Six hydraulic hoses climb the side of the robot's first arm in a spiral wrap 60 mm across. They need a guide that keeps them by the arm but lets them slide lengthwise, up to 90 mm, as the joints move.

Put it 325 mm from the arm's foot pin. Datum is the outer face of the arm's side plate and the line from foot pin to elbow pin. There the plate's rear edge lies about 92 mm behind that line. The bundle's middle runs 83 mm behind the line and 37 mm off the face.

The arm swings through a slot in the turret's hood, whose edge is 82 mm off the face. Fitters must be able to lay the hoses in sideways, one at a time, before wrapping. Allow for 200 N of sideways push from the hoses. One on each of 150 machines a year.

An open hook suits this better than a closed clamp: the hoses can slide, and they go in from the side. I bend it from one strip of S355, 24 mm wide and 6 mm thick, and weld its long leg to the side plate 18 mm behind the pin line.

Inside it is 94 mm wide and 70 mm deep, so the 60 mm bundle lies loose. The outer face stands 76 mm off the arm, which leaves 6 mm to the hood's slot. The short leg comes back toward the arm but stops 40 mm off the face's plane, behind the plate's rear edge. Single hoses pass through that mouth. The wrapped bundle is too thick to come out again.

A push of 200 N at the outer end bends the root with 200 × 76 = 15,200 Nmm. On 24 × 6 mm that is 106 MPa. The bends have an 8 mm inside radius, so a hose never meets a sharp corner there. The strip's two long edges need more care: the bundle slides across them by up to 90 mm, and square ones would chafe through the wrap. Both are rounded to 2 mm on the side that faces the hoses, before the strip is bent. That raises the stress at the root to about 110 MPa, which S355 bears easily.

The model, in build123d:

```python
"""Hose strap."""

import math
from build123d import *

EYE = "eye"
FLANGE_T = 6
HOSE_STRAP = [(18, 0), (18, 76), (124, 76), (124, 40)]


def polar(length, angle, start=(0, 0)):
    return start[0] + length * math.cos(math.radians(angle)), start[1] + length * math.sin(math.radians(angle))


def heading(a, b):
    return math.degrees(math.atan2(b[1] - a[1], b[0] - a[0]))


def contour(corners, plane=Plane.XY):
    """The sketch of an outline: straight edges that run tangent into its arcs."""
    wraps = [c[2] if c[-1] == EYE else 0 for c in corners]
    ways = [heading(a, b) + math.degrees(math.asin((ra - rb) / math.dist(a[:2], b[:2])))
            for a, b, ra, rb in zip(corners, corners[1:] + corners[:1], wraps, wraps[1:] + wraps[:1])]
    arcs = []
    for corner, wrap, way_in, way_out in zip(corners, wraps, ways[-1:] + ways, ways):
        if wrap:
            arcs.append((polar(wrap, way_in - 90, corner), polar(wrap, way_out - 90, corner), way_in))
        else:
            back = (corner[2] if len(corner) > 2 else 0) * abs(math.tan(math.radians(way_out - way_in) / 2))
            arcs.append((polar(-back, way_in, corner), polar(back, way_out, corner), way_in))
    with BuildSketch(plane) as sketch:
        with BuildLine():
            for (start, end, way), following in zip(arcs, arcs[1:] + arcs[:1]):
                if math.dist(start, end) > 1e-6:
                    TangentArc(start, end, tangent=polar(1, way))
                Line(end, following[0])
        make_face()
    return sketch.sketch


def band(path, thickness, radius):
    """The outline of a bent sheet seen on edge; the metal lies left of the path. A corner's third size is its own inside radius."""
    ways = [heading(a, b) for a, b in zip(path, path[1:])]
    near, far = [path[0][:2]], [polar(thickness, ways[0] + 90, path[0])]
    for corner, way_in, way_out in zip(path[1:], ways, ways[1:]):
        turn, inside = (way_out - way_in + 180) % 360 - 180, corner[2] if len(corner) > 2 else radius
        near.append((*corner[:2], inside + thickness * (turn > 0)))
        far.append((*polar(thickness / math.cos(math.radians(turn / 2)), way_in + turn / 2 + 90, corner), inside + thickness * (turn < 0)))
    return [*near, path[-1][:2], polar(thickness, ways[-1] + 90, path[-1]), *reversed(far)]


path = HOSE_STRAP[::-1]
thickness = FLANGE_T
half_width = 12
radius = 8
edge_round = 2  # on the long edges that the hoses slide across

with BuildPart() as piece:
    extrude(contour(band(path, thickness, radius)), half_width, both=True)
    fillet(piece.edges().filter_by(Axis.X).group_by(Axis.Y)[-2], edge_round)  # picked on the hose side of the outer run; it carries on round both bends to the ends

result = piece.part
```
